This is the left outer wall of a welded upright that carries one end of a router's gantry; 200 a year. Take x along the rail from the upright's middle, y toward the table from the rail, z up from the top of the guide blocks under the foot plate. The foot plate's top is at z = 15 and ends at x = ±242, where it reaches from y = -122 to 54. The top plate's underside is at z = 408; it ends at x = ±121 and reaches forward to y = -215. A back plate stands at y = 46, and a like wall closes the right side. Two 8 mm braces inside the upright end on this wall's inner face, at z = 186 and z = 203, and reach forward to y = -172. At the end of travel a 45 mm rubber buffer meets this wall at y = -29, z = 30, with up to 11 J. The upright bears 5.3 kN downward and 3.6 kN along the rail, acting 600 mm above the foot.

A wide foot and a narrow top call for a sloping wall, but the buffer wants a face square to the travel. One bend gives both. The wall rises upright from the foot to z = 70, which presents a flat face to the buffer, then leans in to x = -117 under the top plate.

I laser it from 8 mm S235 and bend it with a 12 mm inside radius, so there is no weld at the knee.

At the foot the wall runs from the back plate to y = -118, just inside the foot's edge. Higher up it widens to y = -200 to support the top plate farther forward.

The thrust makes a couple over the two walls of 3.6 x 600 / 476 = 4.5 kN. With half the weight that is 7.2 kN on 164 x 8 mm, about 5.5 MPa. At the knee this load turns by 20 degrees and pushes sideways with 7.2 x tan 20.3° = 2.7 kN. If the 55 mm of upright wall below held that alone, without the back plate and the braces, it would add 2700 x 55 x 6 / (164 x 8²) = 85 MPa of bending at the foot, still well under the 235 MPa at which S235 yields. The plate is chosen for stiffness.

CAD program (OpenSCAD, mm):

```openscad
// Left rib.

$fn = 96;

PLATE = 8;  // welded plate
UPRIGHT_FOOT_T = 15;
UPRIGHT_H = 408;
UPRIGHT_BACK = 46;
UPRIGHT_FRONT = -200;
KNEE_X = 242;
KNEE_Z = 70;
KNEE_FRONT = -118;
SHOULDER_X = 117;
RIB_R = 12;
BRACE_FRONT = -172;

OUTER_WAY = [SHOULDER_X - KNEE_X, UPRIGHT_H - KNEE_Z];
slope_length = norm(OUTER_WAY);
lean = atan2(-OUTER_WAY[0], OUTER_WAY[1]);
eps = 1;

function arc(centre, r, from, to, steps = 16) =
    [for (i = [0 : steps]) let (a = from + (to - from) * i / steps)
        centre + r * [cos(a), sin(a)]];

// The section of the bent sheet, in x and z.
module fold() {
    outer_r = RIB_R + PLATE;
    bend = [KNEE_X - outer_r, KNEE_Z - outer_r * tan(lean / 2)];
    shoulder = [SHOULDER_X, UPRIGHT_H];
    polygon(concat(
        [[KNEE_X, UPRIGHT_FOOT_T]],
        arc(bend, outer_r, 0, lean),
        [shoulder, shoulder - PLATE * [cos(lean), sin(lean)]],
        arc(bend, RIB_R, lean, 0),
        [[KNEE_X - PLATE, UPRIGHT_FOOT_T]]
    ));
}

// The waste in front of the rib, in y and along the slope.
module front_waste() {
    brace = [BRACE_FRONT - 6, 110];
    tip = [UPRIGHT_FRONT, slope_length];
    beyond = tip + (tip - brace) * 0.1;
    front = UPRIGHT_FRONT - 20;
    polygon([
        [KNEE_FRONT, -KNEE_Z],
        [KNEE_FRONT, 12],
        brace,
        beyond,
        [front, beyond[1]],
        [front, -KNEE_Z]
    ]);
}

module outer_rib() {
    difference() {
        translate([0, UPRIGHT_BACK, 0])
            rotate([90, 0, 0])
                linear_extrude(UPRIGHT_BACK - UPRIGHT_FRONT + eps)
                    fold();
        translate([KNEE_X, 0, KNEE_Z])
            rotate([0, -lean, 0])
                rotate([90, 0, 90])
                    translate([0, 0, -5 * PLATE])
                        linear_extrude(5 * PLATE + eps)
                            front_waste();
    }
}

mirror([1, 0, 0])
    outer_rib();
```
